One piece must carry the planet gears of a rover's wheel drive and turn the wheel, 80 times a year. Measured outward from its face beside the planets, where the sun gear (11.7 mm across) ends level with it, bearings 25 × 47 × 12 sit at 14 to 26 and 54 to 66 mm with a 28 mm spacer between their inner rings, the wheel's hub, with a 19 mm bore and a 6 mm keyway, runs from 66 to 89 and must be clamped on the outer bearing, and the tyre's middle plane is at 27; three planet pins with 7 mm tails stand on a 43.2 mm circle, and the housing is bored to 64 for the first 9.5 mm. It passes 40 N m at peak, with 990 N across the shaft in a jolt and 230 N sideways at the tyre's 117.5 mm radius, in grease inside and weather at its outer end.

Made in one piece, carrier and axle need no joint between them, and all seats are turned in one chucking, so planets and wheel run true to each other. The steel is 42CrMo4, quenched and tempered, and zinc-plated from the hub seat outward against the weather.

- **Flange:** 58 mm across and 8 thick, with reamed 7 mm holes for the pins and 3.9 mm of steel outside them. A 1 mm recess, 14 across, clears the sun's end.
- **Bearing seats:** 25.01 mm for a light press, against a 30 mm shoulder.
- **Hub seat:** 18.98 mm. It starts 0.5 mm inside the bearing's face and ends 1 mm short of the hub's, so a nut on the M12×1.25 end clamps hub and bearings, not the shaft's own steps.

The step at 65.5 mm is the weak place. The moment is 990 × 0.0385 + 230 × 0.1175 = 65 N m, which gives 97 MPa in a 19 mm section. In a sharp inside corner a crack would start there, so the corner has a 0.4 mm radius, which ends 0.1 mm before the hub. The notch still raises the bending stress about 2.4 times, to 230 MPa. The nut, tightened with 80 N m, pulls on the same corner with about 80 / (0.2 × 0.012) = 33 kN, or 118 MPa, which the notch raises about 2.7 times, to 320 MPa. Together that makes 550 MPa, still below the steel's yield point of 650 MPa, even without the share of the bending that the clamped hub takes. At peak the key pushes with 40 / 0.0095 = 4.2 kN on 12 × 3 mm, as the round shaft falls away toward the keyway's flanks: about 117 MPa, even without help from the clamping.

CAD program (CadQuery, mm):

```python
"""Output shaft. The planet carrier and the wheel's axle in one.

z runs outward along the axle; the face beside the planets, from which the brief measures, is at z = 68.
"""

import cadquery as cq

DISC_T = 5
SPIDER_AT = 68
WHEEL_BEARINGS_AT = (82, 122)
HUB_AT = 134
HUB_BORE = 19
WHEEL_FACE = 152
AXLE_END = 178
KEY_W, KEY_L, KEY_AT, KEY_FLOOR = 6, 18, 145, 6  # DIN 6885 A
MODULE = 0.8
SUN_TEETH = 12
PLANET_TEETH = 42
ORBIT = MODULE * (SUN_TEETH + PLANET_TEETH) / 2
PLANET_PIN_D = 7


def chamfered(profile):
    """(diameter, z) or (diameter, z, chamfer) as plain (radius, z) corners."""
    corners = [cq.Vector(p[0] / 2, p[1]) for p in profile]
    out = []
    for k, (p, here) in enumerate(zip(profile, corners)):
        beside = (corners[k - 1], corners[(k + 1) % len(corners)])
        out += [here + (other - here).normalized() * p[2] for other in beside] if len(p) > 2 else [here]
    return [(p.x, p.y) for p in out]


SPIDER_T = 8
HUB_END = WHEEL_FACE + DISC_T
STEP_R = 0.4  # in the corner at the foot of the hub seat, the weakest place; it ends 0.1 before the hub
OUTPUT_SHAFT = [(0, SPIDER_AT + 1), (14, SPIDER_AT + 1), (14, SPIDER_AT), (58, SPIDER_AT, 0.5), (58, SPIDER_AT + SPIDER_T, 0.5), (30, SPIDER_AT + SPIDER_T),
                (30, WHEEL_BEARINGS_AT[0]), (25.01, WHEEL_BEARINGS_AT[0]), (25.01, HUB_AT - 0.5, 0.5), (HUB_BORE - 0.02, HUB_AT - 0.5),
                (HUB_BORE - 0.02, HUB_END - 1, 0.5), (12, HUB_END - 1), (12, AXLE_END, 1), (0, AXLE_END)]

seat_foot = cq.selectors.BoxSelector(
    (-HUB_BORE / 2 - 0.1, -HUB_BORE / 2 - 0.1, HUB_AT - 0.6),
    (HUB_BORE / 2 + 0.1, HUB_BORE / 2 + 0.1, HUB_AT - 0.4),
    boundingbox=True,
)
pin_holes = cq.Workplane("XY").polarArray(ORBIT, 0, 360, 3).circle(PLANET_PIN_D / 2).extrude(AXLE_END)
keyway = (
    cq.Workplane("YZ")
    .workplane(offset=KEY_FLOOR)
    .center(0, KEY_AT)
    .slot2D(KEY_L, KEY_W, 90)
    .extrude(KEY_W)
)

result = (
    cq.Workplane("XZ")
    .polyline(chamfered(OUTPUT_SHAFT))
    .close()
    .revolve(360, (0, 0), (0, 1))
    .edges(seat_foot)
    .fillet(STEP_R)
    .cut(pin_holes)
    .cut(keyway)
)
```
